A robot's laser scanner looks out through a slot between its front fascia and its top cover. The slot needs a roof and a rear wall, so that nobody sees or spills into the body.

Datum: the scanner's axis, and z = 0 on the fascia's ledge, which is the slot's floor. The scanner is 52 mm across and reaches z = 23. Along both sides the cover's cut edge lies at z = 28; from 36 mm behind the axis it slants down and back, and reaches the ledge's height 76 mm behind the axis. Across the front the brow's underside lies higher, at z = 31 in the middle and 28.9 at x ±112. The roof is to end flush with the cover's outside; the brow ends 53 mm ahead of the axis. The scanner needs at least 180° of free view.

Behind the slot the fascia has a kerb 4 mm high, its front face 39.6 mm behind the axis. At both ends the kerb turns back, its outer faces at x ±141.3, and stops 64 mm behind the axis. There are also six screw bosses with 2.3 mm holes at z = 6, x ±38, ±86 and ±128. Their faces lie 39.4 mm behind the axis. Screws of 2.9 mm go in from the front. No load but cleaning. 60 a year.

Between the scanner's top and the cover's edge there are only 5 mm. A 2.4 mm roof just under the cover's edge leaves about 2.5 mm over the scanner. Under the brow, though, it leaves a gap about 250 mm wide, 3 mm high in the middle and still 1 mm at x ±112. What runs off the cover can flow back through it, over the roof and into the body, so a bead of elastic sealant fills the whole gap when the roof is bonded.

The rear wall is also 2.4 mm thick, with its front face 37 mm behind the axis. It rests against the six bosses and stands just ahead of the kerb, so what creeps under the wall is stopped there. The wall is 288 mm wide; seen from the scanner its ends lie 14° behind straight sideways, which gives about 208° of view.

At both ends the wall turns back by 39 mm to close the sides. Ends of 27 mm, which stop where the kerb does, would each leave a triangle 12 mm long and 8 mm high open under the cover's slanting edge. The fascia's designer is asked to lengthen the kerb by 8 mm at both ends, to the end of the ledge, 72 mm behind the axis. The ends' last 4 mm stand behind the ledge, where the body's shell lies up to 2.3 mm lower; there they reach down to 0.2 mm over the shell, or spills would run in under them. They stand 0.5 mm clear of the ledge, so that the wall can rest against its bosses. A dab of the same sealant at each foot closes both gaps when the cover goes on. A strip 6 mm wide joins roof and wall.

The roof's outline follows the cover's curved outside. That shape, and the small number, make it a print in PA12, painted dark. The roof is bonded to the cover, and six 3.4 mm holes in the wall take the screws into the fascia.

CAD program (FreeCAD, mm):

```python
"""Lidar hood. Ceiling and back wall of the lidar's slot.

x runs to the robot's right, y forward and z up, from the floor under the middle of the wheels' axle.
The scanner's axis lies at y = 22, the fascia's ledge at z = 336.
"""

import FreeCAD as App
import Part
from FreeCAD import Vector

NECK_Y = -105
PRINT_WALL = 2.4
SHOULDER_Z, SHOULDER_SLOPE = 312, 23.5
COVER_LINES = [  # x, y at the foot and at the top edge, and the wall's bulge
    (0, -328, 0, -282, 0),
    (40, -327, 36, -281, 0),
    (80, -322, 71, -277, 0),
    (110, -306, 97, -263, 1),
    (131, -268, 113, -234, 5),
    (146, -220, 125, -190, 6),
    (152, -160, 131, -134, 7),
    (154, -90, 132, -66, 7),
    (154, -20, 131, 4, 7),
    (153, 50, 129, 68, 7),
    (150, 120, 126, 124, 7),
    (120, 165, 100, 152, 3),
    (60, 170, 50, 156, 0),
    (0, 170, 0, 156, 0),
]
COVER_Z, COVER_FALL, COVER_ARCH, COVER_CROWN, COVER_TIP = 410, 0.522, 0.0002, 0.0002, 75
SLOT_Z, SLOT_TOP, SLOT_BACK = 336, 364, -15
SLOT_SCREWS_X = (38, 86, 128)
HOOD_SIDE = (141.5, -54)
LEDGE_END = -50  # the rear end of the fascia's ledge
CLEAR = {3: 3.4, 4: 4.5, 5: 5.5, 8: 9}  # clearance holes, ISO 273


def tilted(z, slope):
    """A plane through height z on the axle that falls toward the nose."""
    return App.Placement(Vector(0, 0, z), App.Rotation(Vector(1, 0, 0), -slope))


SHOULDER = tilted(SHOULDER_Z, SHOULDER_SLOPE)
SHOULDER_NORMAL = SHOULDER.Rotation.multVec(Vector(0, 0, 1))
COVER_FLOWS = [(0, 5), (5, 9), (9, 13)]


def on_shoulder(x, y):
    return Vector(x, y, SHOULDER_Z - y * SHOULDER_NORMAL.y / SHOULDER_NORMAL.z)


def mix(a, b, t):
    return a + (b - a) * t


def fair(rows, rounds=2, mirrored=()):
    """Rows on the cubic spline that the given rows control. It runs on through both ends into its mirror image."""
    def beyond(row):
        return [-v if k in mirrored else v for k, v in enumerate(row)]
    for _ in range(rounds):
        rows = [beyond(rows[1]), *rows, beyond(rows[-2])]
        rows = [row for a, b, c in zip(rows, rows[1:], rows[2:])
                for row in ([(u + 6 * v + w) / 8 for u, v, w in zip(a, b, c)], [(v + w) / 2 for v, w in zip(b, c)])][:-1]
    return rows


def tangents(line):
    """A line is the right half of a closed curve, from the centre plane round to the centre plane."""
    ends = [Vector(-line[1].x, line[1].y, line[1].z), *line, Vector(-line[-2].x, line[-2].y, line[-2].z)]
    return [(b - a).normalize() for a, b in zip(ends, ends[2:])]


def outward(line, up):
    return [t.cross(up).normalize() for t in tangents(line)]


def blend(before, corner, after, size):
    """Five lines that round off the edge between two faces."""
    rows = [(c + (a - c).normalize() * size, c, c + (b - c).normalize() * size) for a, c, b in zip(before, corner, after)]
    return [[mix(mix(a, c, t), mix(c, b, t), t) for a, c, b in rows] for t in (0, 0.25, 0.5, 0.75, 1)]


def ring(line):
    """The closed curve through a line and its mirror image, in six spans that meet smoothly."""
    points = [*line, *(Vector(-p.x, p.y, p.z) for p in line[-2:0:-1])]
    count, half = len(points), len(line) - 1

    def slope(k):
        return ((points[(k + 1) % count] - points[k - 1]) * 8 - (points[(k + 2) % count] - points[k - 2])) * (1 / 12)

    knots = [round(half * share) for share in (0.11, 0.49, 0.81)]
    knots += [count - k for k in knots[::-1]]
    edges = []
    for a, b in zip(knots, [*knots[1:], knots[0] + count]):
        curve = Part.BSplineCurve()
        curve.interpolate(
            Points=[points[k % count] for k in range(a, b + 1)],
            Parameters=[float(k) for k in range(b - a + 1)],
            InitialTangent=slope(a),
            FinalTangent=slope(b % count),
        )
        edges.append(curve.toShape())
    return Part.Wire(edges)


def skin(lines, flows):
    """A solid lofted through the lines, flowing through each (first, last) of flows."""
    rings = [ring(line) for line in lines]
    faces = [Part.Face(rings[0]), Part.Face(rings[-1])]
    for first, last in flows:
        faces += Part.makeLoft(rings[first:last + 1], False, False, False, 8).Faces
    shell = Part.Compound(faces)
    shell.sewShape()
    solid = Part.Solid(shell.Shells[0])
    if not solid.isValid():
        solid.fix(1e-6, 1e-6, 1e-3)
    return solid


def cover_top(x, y):
    return Vector(x, y, COVER_Z - COVER_FALL * y - COVER_ARCH * y * y - COVER_CROWN * x * x)


COVER_PLAN = fair(COVER_LINES, mirrored=(0, 2))
COVER_FOOT = [on_shoulder(row[0], row[1]) for row in COVER_PLAN]
COVER_OUT = outward(COVER_FOOT, SHOULDER_NORMAL)


def cover_lines():
    edge = [cover_top(row[2], row[3]) for row in COVER_PLAN]
    wall = [[mix(a, b, t) + n * (row[4] * 6.75 * t * t * (1 - t)) for a, b, n, row in zip(COVER_FOOT, edge, COVER_OUT, COVER_PLAN)]
            for t in (0.25, 0.45, 0.65, 0.82)]
    below = [mix(a, b, -10 / (b - a).dot(SHOULDER_NORMAL)) for a, b in zip(COVER_FOOT, wall[0])]
    top = [[cover_top(p.x * k, mix(NECK_Y, p.y, k)) for p in edge] for k in (0.8, 0.55, 0.3)]
    middle = cover_top(0, NECK_Y)
    normal = Vector(0, COVER_FALL + 2 * COVER_ARCH * NECK_Y, 1).normalize()
    crown = [q - normal * (q - middle).dot(normal) for q in (cover_top(p.x * 0.1, mix(NECK_Y, p.y, 0.1)) for p in edge)]
    return [below, *wall, *blend(wall[-1], edge, top[0], 6), *top, crown]


SIDES = (1, -1)

side, back = HOOD_SIDE
top = SLOT_TOP - 0.05

roof = Part.makeBox(320, COVER_TIP - SLOT_BACK - 4, PRINT_WALL, Vector(-160, SLOT_BACK + 4, top - PRINT_WALL))
roof = roof.common(skin(cover_lines(), COVER_FLOWS))  # elastic sealant fills the gap between the roof and the brow

# back wall with its two ends
outer = side + 2.5
height = top - SLOT_Z - 0.1
walls = Part.makeBox(2 * outer, SLOT_BACK - back, height, Vector(-outer, back, SLOT_Z + 0.1))
front_corners = [e for e in walls.Edges
                 if e.BoundBox.ZLength > height / 2 and abs(e.CenterOfMass.y - SLOT_BACK) < 0.01]
walls = walls.makeFillet(3, front_corners)
walls = walls.cut(Part.makeBox(2 * side, SLOT_BACK - PRINT_WALL - back + 1, height + 2, Vector(-side, back - 1, SLOT_Z - 0.9)))

# behind the ledge the ends reach down to the body's shell
shell_side = Part.makeBox(1400, 1400, 700, Vector(-700, -700, 0.2 - 700))
shell_side = shell_side.transformed(SHOULDER.toMatrix())
feet = [Part.makeBox(2.5, LEDGE_END - 0.5 - back, 4, Vector(s * (side + 1.25) - 1.25, back, SLOT_Z - 3)).cut(shell_side)
        for s in SIDES]

joint = Part.makeBox(280, 6, PRINT_WALL, Vector(-140, SLOT_BACK - 1, top - PRINT_WALL))

hood = walls.multiFuse([joint, roof, *feet]).removeSplitter()

screws = [Part.makeCylinder(CLEAR[3] / 2, 6, Vector(s * x, SLOT_BACK - 5, SLOT_Z + 6), Vector(0, 1, 0))
          for x in SLOT_SCREWS_X for s in SIDES]
hood = hood.cut(Part.Compound(screws))

result = hood
Part.show(result)
```
